Each tooth of a linear motor's core carries a coil. The coil is wound on this former first, then pushed onto the tooth from its free end.
- Tooth: 8 wide, 47 long within 0.3, 29.5 from tip to yoke; teeth stand at a pitch of 17.78.
- Winding: 120 turns of wire, 0.8 over the enamel, closed with 0.1 of tape.
- Insulating card, 0.18 thick, is later folded round both long sides, top and bottom edges included.
- The wire's ends go to two pins, 1.2 across and 7 long, 27.1 from the tooth's middle along its length and 6 apart.
- A circuit board lies over the pins, its underside 4.0 above the yoke's lower face, its inner edge 24 from the tooth's middle. It needs support.
- 320 V supply, 1,500 V test, copper at 110 °C, and resin cast round it all.
- 18,000 a year.

Heat, insulation and 18,000 pieces a year point to injection moulding in glass-filled, flame-retardant nylon.

The pitch sets the width. Four layers of 0.8 and the tape make 3.3 a side on a tube 10.4 wide, so the flanges are 17.0 wide. With card on both neighbours 0.4 stays free. Thirty turns need 24.0 of height, and there is 24.9 between the flanges. The bore, 48 x 8.3, leaves about 1 mm of wall beside the tooth.

Both ends of the wire rise through a slot in the upper flange, so the start crosses no turn. Beside the slot a block holds the pins in holes of 1.15, a press fit. The block's inner wall is 4.2 high: it carries the board and screens the bare ends from the yoke.

The bore widens toward both ends by half a degree for the two mould halves. The tube's ends are crowned and the flanges thicken inward, as draft for the slides that form the winding space.

CAD program (FreeCAD, mm):

```python
"""Bobbin, about the tooth's middle, with X along the tooth's length. z = 0 is the lower flange's underside; the yoke's lower face lies at z = 27.48, the card's 0.18 above the upper flange."""

import math
import FreeCAD as App
import Part
from FreeCAD import Vector

CORE_W = 47  # the stack is bonded to this width within 0.3, with a sheet more or less if the coil of steel asks for it
TOOTH_W = 8
BOBBIN_H, BOBBIN_DRAFT, BOBBIN_BLEND = 27.3, 0.55, 0.3
STACK_PLAY, TOOTH_PLAY = 1, 0.3  # in the bobbin's bore
TUBE_L, TUBE_W, TUBE_R = 50.6, 10.4, 1
FLANGE_ROOT, FLANGE_RIM = 1.2, 1.1
LAYERS = 4
WIRE_D = 0.8
WIRE_BUILD, WRAP_T = LAYERS * WIRE_D, 0.1  # layer on layer, without nesting; tape holds the last one
COIL_BUILD = WIRE_BUILD + WRAP_T
COIL_L, COIL_W, COIL_R = TUBE_L + 2 * COIL_BUILD, TUBE_W + 2 * COIL_BUILD, TUBE_R + COIL_BUILD
LINER_T = 0.18
BLOCK_X, BLOCK_W, BLOCK_H, BLOCK_R, LEAD_SLOT = -24.3, 9.6, 2.6, 0.8, 2.6  # the terminal block on the upper flange
LEDGE_H = 4.2  # its inner wall screens the wire's ends from the yoke, and carries the winding board
TERMINAL_D = 1.2
TERMINAL_GRIP = 0.05
TERMINAL_DEPTH = 2.7
TERMINAL_X, TERMINAL_SPAN = -27.1, 6


def slope(degrees):
    return math.tan(math.radians(degrees))


def rounded(points, radii):
    """Closed wire through the points, each corner rounded to its radius."""
    arcs, ends = [], []
    for i, (p, r) in enumerate(zip(points, radii)):
        u = (points[i - 1] - p).normalize()
        v = (points[(i + 1) % len(points)] - p).normalize()
        half = u.getAngle(v) / 2
        start, end = p + u * (r / math.tan(half)), p + v * (r / math.tan(half))
        middle = p + (u + v).normalize() * (r / math.sin(half) - r)
        arcs.append(Part.Arc(start, middle, end).toShape())
        ends.append((start, end))
    edges = []
    for i, arc in enumerate(arcs):
        edges += [Part.LineSegment(ends[i - 1][1], ends[i][0]).toShape(), arc]
    return Part.Wire(edges)


def rounded_rectangle(x_min, x_max, width, radius, z, grow=0):
    """Rounded rectangle at height z, about the X axis, offset outward by grow."""
    a, b, w = x_min - grow, x_max + grow, width / 2 + grow
    return rounded([Vector(a, -w, z), Vector(b, -w, z), Vector(b, w, z), Vector(a, w, z)], [radius + grow] * 4)


def lead_slot():
    """Start and finish of the coil leave by this slot in the upper flange, and cross no turn."""
    bottom = BOBBIN_H - FLANGE_ROOT - BOBBIN_BLEND
    height = FLANGE_ROOT + BOBBIN_BLEND + LEDGE_H
    sections = []
    for z, grow in ((bottom, 0), (bottom + height, height * slope(BOBBIN_DRAFT))):
        a, b, w = -TUBE_L / 2 - 2 * COIL_BUILD - grow, -TUBE_L / 2 + grow, LEAD_SLOT / 2 + grow
        sections.append(Part.makePolygon([Vector(a, -w, z), Vector(b, -w, z), Vector(b, w, z), Vector(a, w, z), Vector(a, -w, z)]))
    return Part.makeLoft(sections, True, True)


x, y, slot = TUBE_L / 2, TUBE_W / 2, lead_slot()
crown = y * slope(2 * BOBBIN_DRAFT)

flanges = [Part.makeBox(COIL_L, COIL_W, FLANGE_RIM, Vector(-COIL_L / 2, -COIL_W / 2, z)) for z in (0, BOBBIN_H - FLANGE_RIM)]
# its ends are crowned, as draft for the slides
tube = rounded(
    [Vector(x, 0, 0), Vector(x - crown, y, 0), Vector(crown - x, y, 0), Vector(-x, 0, 0), Vector(crown - x, -y, 0), Vector(x - crown, -y, 0)],
    [TUBE_W, TUBE_R, TUBE_R, TUBE_W, TUBE_R, TUBE_R],
)
bobbin = Part.Face(tube).extrude(Vector(0, 0, BOBBIN_H)).multiFuse(flanges).removeSplitter()
roots = [
    e for e in bobbin.Edges
    if min(abs(e.CenterOfMass.z - z) for z in (FLANGE_RIM, BOBBIN_H - FLANGE_RIM)) < 0.001
    and abs(e.CenterOfMass.x) < x + 0.1
    and abs(e.CenterOfMass.y) < y + 0.1
]
bobbin = bobbin.makeFillet(BOBBIN_BLEND, roots)

# both flanges thicken toward the middle, likewise
wedges = []
for rim, root in ((FLANGE_RIM, FLANGE_ROOT), (BOBBIN_H - FLANGE_RIM, BOBBIN_H - FLANGE_ROOT)):
    a, b, c = Vector(-COIL_L / 2, -COIL_W / 2, rim), Vector(-COIL_L / 2, COIL_W / 2, rim), Vector(-COIL_L / 2, 0, root)
    wedges.append(Part.Face(Part.makePolygon([a, b, c, a])).extrude(Vector(COIL_L, 0, 0)))
bobbin = bobbin.multiFuse(wedges).removeSplitter()

outline = rounded_rectangle(-COIL_L / 2, COIL_L / 2, COIL_W, COIL_R, 0)
bobbin = bobbin.common(Part.Face(outline).extrude(Vector(0, 0, BOBBIN_H)))

# the flanges' long edges are rounded for the slot liners
section = rounded(
    [Vector(-COIL_L, -COIL_W / 2, 0), Vector(-COIL_L, COIL_W / 2, 0), Vector(-COIL_L, COIL_W / 2, BOBBIN_H), Vector(-COIL_L, -COIL_W / 2, BOBBIN_H)],
    [LINER_T] * 4,
)
bobbin = bobbin.common(Part.Face(section).extrude(Vector(2 * COIL_L, 0, 0)))

# terminal block
block = Part.makeLoft([
    rounded_rectangle(-COIL_L / 2, BLOCK_X, BLOCK_W, BLOCK_R, BOBBIN_H),
    rounded_rectangle(-COIL_L / 2, BLOCK_X, BLOCK_W, BLOCK_R, BOBBIN_H + LEDGE_H, -LEDGE_H * slope(BOBBIN_DRAFT)),
], True, True)
bobbin = bobbin.fuse(block).removeSplitter()
bobbin = bobbin.cut(Part.makeBox(COIL_BUILD, BLOCK_W, LEDGE_H, Vector(-x - COIL_BUILD, -BLOCK_W / 2, BOBBIN_H + BLOCK_H)))
bobbin = bobbin.cut(slot)
for side in (-1, 1):
    base = Vector(TERMINAL_X, side * TERMINAL_SPAN / 2, BOBBIN_H + BLOCK_H - TERMINAL_DEPTH)
    bobbin = bobbin.cut(Part.makeCylinder((TERMINAL_D - TERMINAL_GRIP) / 2, TERMINAL_DEPTH, base))

# the bore widens toward both ends
bore_l, bore_w = CORE_W + STACK_PLAY, TOOTH_W + TOOTH_PLAY
widening = BOBBIN_H / 2 * slope(BOBBIN_DRAFT)
bore = Part.makeLoft([
    rounded_rectangle(-bore_l / 2, bore_l / 2, bore_w, BOBBIN_BLEND, z, grow)
    for z, grow in ((0, widening), (BOBBIN_H / 2, 0), (BOBBIN_H, widening))
], True, True)
bobbin = bobbin.cut(bore)

result = bobbin.removeSplitter()
Part.show(result)
```
